Job: carry the front half of a gripper's hub on its back plate, and lead air forward from the side. Datum: the back plate's front face.

- Back plate, 85 × 80 mm: 7.8 mm bosses at y = ±30, 2.4 mm high, tapped M5. It has open pockets at x = 17 to 39 on both sides and a stud head in the middle; all must drain.
- Front half, 100 × 80 mm, at most 40 mm ahead: held by four M4 screws at (±38.5, ±20), located by 4 mm pins at (38.5, 8) and (-38.5, -8). Its air hole is on the axis, 4 mm.
- Air comes from the side through a push-in cartridge for 6 mm tube, 10.2 mm across and 9.7 mm deep.
- Loads: a 200 N side knock 75 mm ahead; air at -50 to +110 kPa.
- -20 to +45 °C, washed at 80 °C. Light weight matters.
- 300 a year.

Acetal weighs about half as much as aluminium and needs no coating against the wash. I mill it from block.

The base is 100 × 80 × 34 mm. A window 64 mm wide and 25 mm high runs through it, open to the front for the cutter. It leaves two 18 mm posts and a 25 × 44 mm column for the air. The column stands 18 mm back from each face, so the cartridge sits inside the outline. A 4 mm bore turns forward in it and ends in an O-ring groove.

Two M5 screws clamp only 3 mm of acetal, which limits creep, in counterbores for large washers and disc springs. At 450 N each they resist 2 × 450 × 42.5 = 38 N m of tipping; the knock makes 15.

Two 16 × 56 mm openings drain the plate's pockets into the window. A channel between them drains the stud, and side slots drain the counterbores.

The part in CadQuery (millimetres):

```python
"""Hub base. Rear half of the hub: shoulders, the window's posts, and the column that carries the air."""

import math
import cadquery as cq

LEAD_IN, BREAK = 0.5, 0.3  # chamfers: of pilots, bores and rims; of small holes and thin lands
DRILL_POINT = math.tan(math.radians(20))  # a 140 degree drill's cone, as a share of its radius
CORD, GROOVE_W, GROOVE_DEPTH = 1.5, 2, 1.1  # every O-ring and its groove
INSERT_HOLE_D = 5.9
INSERT_HOLE_DEPTH = 11
DOWEL_D = 4
HUB_W, HUB_D, HUB_R = 100, 80, 17
SEAM = 0.7
BOSS_D = 8
BOSS_Y = 30
BASE_H, SHOULDER = 34, 7.5
WINDOW_W, WINDOW_SILL = 64, 9
COLUMN_W, COLUMN_D, COLUMN_R = 25, 44, 1.5
DRAIN_W, DRAIN_H, DRAIN_Z = 12, 3, 6  # the slot that drains a hub screw's counterbore
DRAIN_R = 1
DRAIN_DEPTH = 8  # its depth; there is one in each Y face
HUB_BORE_D, HUB_SEAT = 15.5, 3  # counterbore of a hub screw and the height of its floor
POST_X, POST_Y, PIN_Y, PIN_L = 38.5, 20, 8, 14  # inserts and grooved pins in the posts
RINSE_W, RINSE_L, RINSE_R, RINSE_X = 16, 56, 6, 22  # openings that drain the back plate into the window
CHANNEL_DEPTH = 5.5  # joins the openings, and drains the stud
AIR_D, AIR_SEAL = 4, 7
TUBE_D, TUBE_PLAY, TUBE_DEPTH = 6, 0.1, 12  # the supply tube and its stop in the column
PORT_D = 10.2
PORT_DEPTH = 9.7
PORT_Z = (WINDOW_SILL + BASE_H) / 2


def four(x, y):
    return [(x, y), (-x, y), (-x, -y), (x, -y)]


BOSSES = [(0, BOSS_Y), (0, -BOSS_Y)]
POST_HOLES = four(POST_X, POST_Y)
HUB_PINS = four(POST_X, PIN_Y)[::2]


def front(z):
    """A face at height z that looks toward the fingertips."""
    return cq.Workplane("XY", origin=(0, 0, z))


def rear(z):
    """A face at height z that looks toward the wrist."""
    return cq.Workplane(cq.Plane((0, 0, z), (1, 0, 0), (0, 0, -1)))


def holes(face, points, d, depth, lead_in=0.0, drill_point=False):
    """What the tool takes out at each point of a face: a hole, its chamfer and the drill's cone."""
    cone = d / 2 * DRILL_POINT if drill_point else 0
    mouth = [(d / 2 + lead_in, 0)] if lead_in else []
    section = [(0, 0), (0, -depth - cone), (d / 2, -depth), (d / 2, -lead_in), *mouth]
    one = cq.Workplane("XZ").polyline(section).close().revolve(360, (0, 0), (0, 1)).val()
    return face.pushPoints(points).eachpoint(lambda loc: one.moved(loc), True)


def seal_groove(z, way, ring):
    """The groove for an O-ring of that bore, in the face at z; way is the side on which the piece lies."""
    inner, outer = (ring + CORD - GROOVE_W) / 2, (ring + CORD + GROOVE_W) / 2
    return front(z).circle(outer).circle(inner).extrude(way * GROOVE_DEPTH)


port_face = cq.Workplane(cq.Plane((0, COLUMN_D / 2, PORT_Z), (1, 0, 0), (0, 1, 0)))

base = (
    front(0)
    .rect(HUB_W, HUB_D)
    .extrude(BASE_H)
    .edges("|Z")
    .fillet(HUB_R)
    .faces("<Z")
    .edges()
    .chamfer(SEAM)
)
shoulder = (
    cq.Workplane("XZ")
    .polyline([(HUB_W / 2 - SHOULDER - 1, -1), (HUB_W / 2 + 1, -1), (HUB_W / 2 + 1, SHOULDER + 1)])
    .close()
    .extrude(HUB_D, both=True)
)
base = base.cut(shoulder).cut(shoulder.mirror("YZ"))

# Window, round the column
column = front(WINDOW_SILL).rect(COLUMN_W, COLUMN_D).extrude(BASE_H).edges("|Z").fillet(COLUMN_R)
window = front(WINDOW_SILL).rect(WINDOW_W, 2 * HUB_D).extrude(BASE_H).cut(column)
base = base.cut(window)

# Rinse openings, and the channel between them
rinse = front(0).rect(RINSE_W, RINSE_L).extrude(WINDOW_SILL).edges("|Z").fillet(RINSE_R)
for x in (-RINSE_X, RINSE_X):
    base = base.cut(rinse.translate((x, 0, 0)))
base = base.cut(front(0).rect(2 * RINSE_X, RINSE_W).extrude(CHANNEL_DEPTH))

# Hub screws and their drains
base = base.cut(holes(rear(0), BOSSES, BOSS_D, HUB_SEAT, LEAD_IN))
base = base.cut(holes(front(WINDOW_SILL), BOSSES, HUB_BORE_D, WINDOW_SILL - HUB_SEAT))
drain = cq.Workplane("XY").box(DRAIN_W, DRAIN_DEPTH, DRAIN_H).edges("|Y").fillet(DRAIN_R)
for side in (1, -1):
    base = base.cut(drain.translate((0, side * (HUB_D - DRAIN_DEPTH) / 2, DRAIN_Z)))

# Inserts and grooved pins for the hub's front half
base = base.cut(holes(front(BASE_H), POST_HOLES, INSERT_HOLE_D, INSERT_HOLE_DEPTH, LEAD_IN, drill_point=True))
base = base.cut(holes(front(BASE_H), HUB_PINS, DOWEL_D, PIN_L / 2, BREAK, drill_point=True))

# Air: in from the +Y side, forward through the column
base = base.cut(holes(port_face, [(0, 0)], PORT_D, PORT_DEPTH, LEAD_IN))
base = base.cut(holes(port_face, [(0, 0)], TUBE_D + TUBE_PLAY, TUBE_DEPTH))
base = base.cut(holes(port_face, [(0, 0)], AIR_D, COLUMN_D / 2 + 3, drill_point=True))
base = base.cut(holes(front(BASE_H), [(0, 0)], AIR_D, BASE_H - PORT_Z + 3, drill_point=True))
base = base.cut(seal_groove(BASE_H, -1, AIR_SEAL))

result = base
```
